Inner half of a gripper jaw, 900 a year; any slide must fit any guide. Heights are from the jaw axis, distances from the gripper's centre with the work gripped.
- Guide: T-groove in aluminium, sized before hard anodising: 30 mm wide, from 7 mm below the axis to 6 mm above, open above through a 20 mm slot. It ends 51 mm out. Travel is 10 mm outward.
- Drive: a T-shaped hook sloping down and outward at 45°, 14 mm wide and 6 mm thick on a web 7 mm wide and 6.5 mm high. Its pulling face crosses the axis 27 mm out. At assembly it comes straight down from above.
- Outer jaw: bolts on 57 mm out with three M5 screws, at 8.8 mm either side and 1.2 mm up, and at 10.3 mm up in the middle. Two 4 mm pins lie 3.5 mm either side and 3.5 mm down. An O-ring in an 8 mm recess round each screw seals on the slide. The jaw runs in a 35 mm bore, 62 to 75.5 mm out, which shares the tipping load; fully open, the slide reaches 5 mm into it.
- Lid: 22 mm above the axis.
- Load: 1,300 N outward, 96.5 mm above the axis.
- The three jaws must centre alike.

The load tries to tip the slide, so it needs length: its shoulders reach in to about 13 mm from the centre. It also slides under load in the guide and on the hook, which calls for hard steel. It is milled from 16MnCr5, case-hardened to 60 HRC and ground on its guide faces.

The foot is 29.92 x 12.92 mm, 0.08 mm under the guide each way, of which hard anodising leaves 0.055 mm. The neck rises to 15 mm, which gives the upper screw its thread and its O-ring a face to seal on.

The T-slot has 0.1 mm of play on each bearing face and 0.2 mm at each side. It is milled to size and left as hardened. The joint face is then ground from a gauge in that slot, so the distance from hook to jaw comes out the same on every slide.

The nose is cut off square, 14 mm up the slope. That opens the slot upward, and with the slide drawn back the hook drops in.

The model, in FreeCAD:

```python
"""Slide. The origin is on the jaw axis in the joint face, 57 mm from the gripper's centre; x points outward and z up.

JAW_Z, GUIDE_FLOOR and GUIDE_ROOF are heights from the robot's face.
"""

import math
import FreeCAD as App
import Part
from FreeCAD import Vector

LEAD_IN, BREAK = 0.5, 0.3
G18 = 9.728  # the major diameter of G1/8, ISO 228
TAP_DRILL = {4: 3.3, 5: 4.2, 8: 6.8, G18: 8.8}
TAP_RUNOUT = 3
PIN_SLIP = 0.03
JAW_Z = 46
GUIDE_W = 30
GUIDE_FLOOR = 39
GUIDE_ROOF = 52
GUIDE_PLAY = 0.08  # hard anodising leaves 0.055; with guides within 0.02 and slides within 0.005, any slide runs in any guide
SLOT_W = 20
RAMP_ANGLE, RAMP_R = 45, 27  # the pulling face of a hook crosses the jaw axis at this radius
HOOK_W, HOOK_T, WEB_W, LIP_T = 14, 6, 7, 6
RAMP_PLAY = 0.1
SIDE_PLAY = 0.2
WEB_PLAY = 0.3
SLIDE_L, SLIDE_TOP, NECK_W, NECK_CHAMFER, SLIDE_THREAD = 45, 15, SLOT_W - 0.4, 1.5, 8
NOSE_END, NOSE_LEAD = 14, 1  # the nose ends square to the slope, this far up it: the T-slot's mouth opens upward
JAW_L = 24.5
JAW_FACE = 81.5
JAW_BACK = JAW_FACE - JAW_L
JAW_SCREWS = ((-8.8, 1.2), (8.8, 1.2), (0, 10.3))
JOINT_PINS = ((-3.5, -3.5), (3.5, -3.5))
JOINT_PIN_D = 4
JOINT_PIN_DEPTH = 5.5
INWARD = Vector(-1, 0, 0)


def hole(shape, y, z, d, depth, lead=0):
    mouth = Vector(0, y, z)
    shape = shape.cut(Part.makeCylinder(d / 2, depth, mouth, INWARD))
    if lead:
        shape = shape.cut(Part.makeCone(d / 2 + lead, d / 2, lead, mouth, INWARD))
    return shape


def tapped(shape, y, z, d, depth, runout=TAP_RUNOUT):
    shape = hole(shape, y, z, d, depth)
    return hole(shape, y, z, TAP_DRILL[d], depth + runout)


def edge_chamfer(shape, place, size, length):
    """Chamfers a square edge that lies along x, and runs out at both ends."""
    a = size * math.sqrt(2)
    cutter = Part.makeBox(length, a, a, Vector(-length / 2, -a / 2, -a / 2))
    turn = App.Placement(Vector(0, 0, 0), App.Rotation(Vector(1, 0, 0), 45))
    return shape.cut(cutter.transformed((place * turn).toMatrix()))


def ramp(x, z):
    """The pulling face of a hook through (x, z): its z points up and outward, its x down the slope."""
    return App.Placement(Vector(x, 0, z), App.Rotation(Vector(0, 1, 0), RAMP_ANGLE))


SLIDE_RAMP = ramp(RAMP_R - JAW_BACK, 0)
RAMP_RUN = 70
SLIDE_W = GUIDE_W - GUIDE_PLAY
SLIDE_LOW, SLIDE_SHOULDER = GUIDE_FLOOR - JAW_Z + GUIDE_PLAY / 2, GUIDE_ROOF - JAW_Z - GUIDE_PLAY / 2


def ramp_box(length, width, height, x, z):
    """A box on the slide's ramp, centred across it, with its low corner at x and z of the ramp."""
    box = Part.makeBox(length, width, height, Vector(x, -width / 2, z))
    return box.transformed(SLIDE_RAMP.toMatrix())


side = [(SLIDE_W / 2 - LEAD_IN, SLIDE_LOW), (SLIDE_W / 2, SLIDE_LOW + LEAD_IN), (SLIDE_W / 2, SLIDE_SHOULDER - LEAD_IN), (SLIDE_W / 2 - LEAD_IN, SLIDE_SHOULDER),
        (NECK_W / 2, SLIDE_SHOULDER), (NECK_W / 2, SLIDE_TOP - NECK_CHAMFER), (NECK_W / 2 - NECK_CHAMFER, SLIDE_TOP)]
points = [Vector(0, y, z) for y, z in side] + [Vector(0, -y, z) for y, z in reversed(side)]
slide = Part.Face(Part.makePolygon(points + points[:1])).extrude(INWARD * SLIDE_L)

# Sloping nose, with a lead-in on each flank; its square end leads the shoulders in
slide = slide.cut(ramp_box(RAMP_RUN, 2 * GUIDE_W, SLIDE_L, -RAMP_RUN / 2, -LIP_T - SLIDE_L))
for s in (-1, 1):
    edge = App.Placement(Vector(0, s * SLIDE_W / 2, -LIP_T), App.Rotation())
    slide = edge_chamfer(slide, SLIDE_RAMP * edge, NOSE_LEAD, RAMP_RUN)
slide = slide.cut(ramp_box(RAMP_RUN, 2 * GUIDE_W, SLIDE_L, -NOSE_END - RAMP_RUN, -SLIDE_L / 2))

# The T-slot for the hook
slot_top = HOOK_T + RAMP_PLAY
slide = slide.cut(ramp_box(RAMP_RUN, HOOK_W + 2 * SIDE_PLAY, HOOK_T + 2 * RAMP_PLAY, -RAMP_RUN / 2, -RAMP_PLAY))
slide = slide.cut(ramp_box(RAMP_RUN, WEB_W + 2 * WEB_PLAY, SLIDE_L, -RAMP_RUN / 2, slot_top - SLIDE_L))

for y, z in JAW_SCREWS:
    slide = tapped(slide, y, z, 5, SLIDE_THREAD)
for y, z in JOINT_PINS:
    slide = hole(slide, y, z, JOINT_PIN_D + PIN_SLIP, JOINT_PIN_DEPTH, BREAK)

result = slide.removeSplitter()
Part.show(result)
```
